Steam for milk has to travel from a ball joint under an espresso machine's upper housing to a jug in front of it. The ball's centre is 222 mm above the worktop and 31 mm behind the machine's front. A spigot of 6.9 mm diameter, 8 mm long, points down from it, with its shoulder 12 mm below the centre. The nozzle screws into the far end with an M8 x 1 thread, 10 mm long, and adds 23 mm. It should end at least 40 mm in front of the machine and 80 mm above the worktop, pointing down into the jug. The user swings the wand sideways by a rubber grip that slides on from the nozzle's end. Steam is at 140 °C; milk is wiped off after each use. 4,000 wands a year.

Reach and wiping both favour one smooth tube. I bend it from 10 x 1.5 mm stainless steel 304 and polish it.

From the ball it drops to 62 mm below the centre, runs outward 69 mm between corners, then turns down for another 69 mm, leaning out by 13 degrees. With the nozzle it reaches 85 mm from the ball and 127 mm below it. Turned 22 degrees to the side, the nozzle is still 48 mm in front of the machine, and 95 mm above the worktop.

The middle run rises by 21 degrees. That wins back 25 mm of height, so the last leg can be long enough to dip into a jug.

Both bends have a 16 mm radius, 1.6 diameters, and 27 mm of straight tube between them for the bender's clamp. The 7 mm bore is already the tapping size for M8 x 1, so the nozzle's thread is cut straight into the tube, 12 mm deep.

CAD program (CadQuery, mm):

```python
"""Wand."""

from math import cos, radians, sin, tan
import cadquery as cq

M8F = (8, 1, 7)
BALL_NECK = 12
WAND_D = 10
WAND_WALL = 1.5
WAND_R = 16
WAND_DROP, WAND_REACH, WAND_RISE, WAND_END, WAND_LEAN = 62, 69, 21, 69, 13
WAND_THREAD = 12

WAND_UP = cq.Vector(cos(radians(WAND_RISE)), 0, sin(radians(WAND_RISE)))
WAND_WAY = cq.Vector(sin(radians(WAND_LEAN)), 0, -cos(radians(WAND_LEAN)))
WAND_RUN = [cq.Vector(0, 0, -BALL_NECK), cq.Vector(0, 0, -WAND_DROP)]
WAND_RUN += [WAND_RUN[1] + WAND_UP * WAND_REACH]
WAND_RUN += [WAND_RUN[2] + WAND_WAY * WAND_END]

# Distance from each corner point to the ends of its bend
low_bend = WAND_R * tan(radians(90 + WAND_RISE) / 2)
high_bend = WAND_R * tan(radians(90 + WAND_RISE - WAND_LEAN) / 2)

low_end = WAND_RUN[1] + WAND_UP * low_bend
high_start = WAND_RUN[2] - WAND_UP * high_bend
high_end = WAND_RUN[2] + WAND_WAY * high_bend

path = (
    cq.Workplane("XZ")
    .moveTo(0, -BALL_NECK)
    .lineTo(0, -WAND_DROP + low_bend)
    .tangentArcPoint((low_end.x, low_end.z), relative=False)
    .lineTo(high_start.x, high_start.z)
    .tangentArcPoint((high_end.x, high_end.z), relative=False)
    .lineTo(WAND_RUN[3].x, WAND_RUN[3].z)
)

# Tube bent round the corner points
wand = (
    cq.Workplane("XY", origin=(0, 0, -BALL_NECK))
    .circle(WAND_D / 2)
    .circle(WAND_D / 2 - WAND_WALL)
    .sweep(path)
)

# Threaded hole in the far end
thread = (
    cq.Workplane(cq.Plane(origin=WAND_RUN[3], xDir=(0, 1, 0), normal=WAND_WAY * -1))
    .circle(M8F[0] / 2)
    .extrude(WAND_THREAD)
)

result = wand.cut(thread)
```
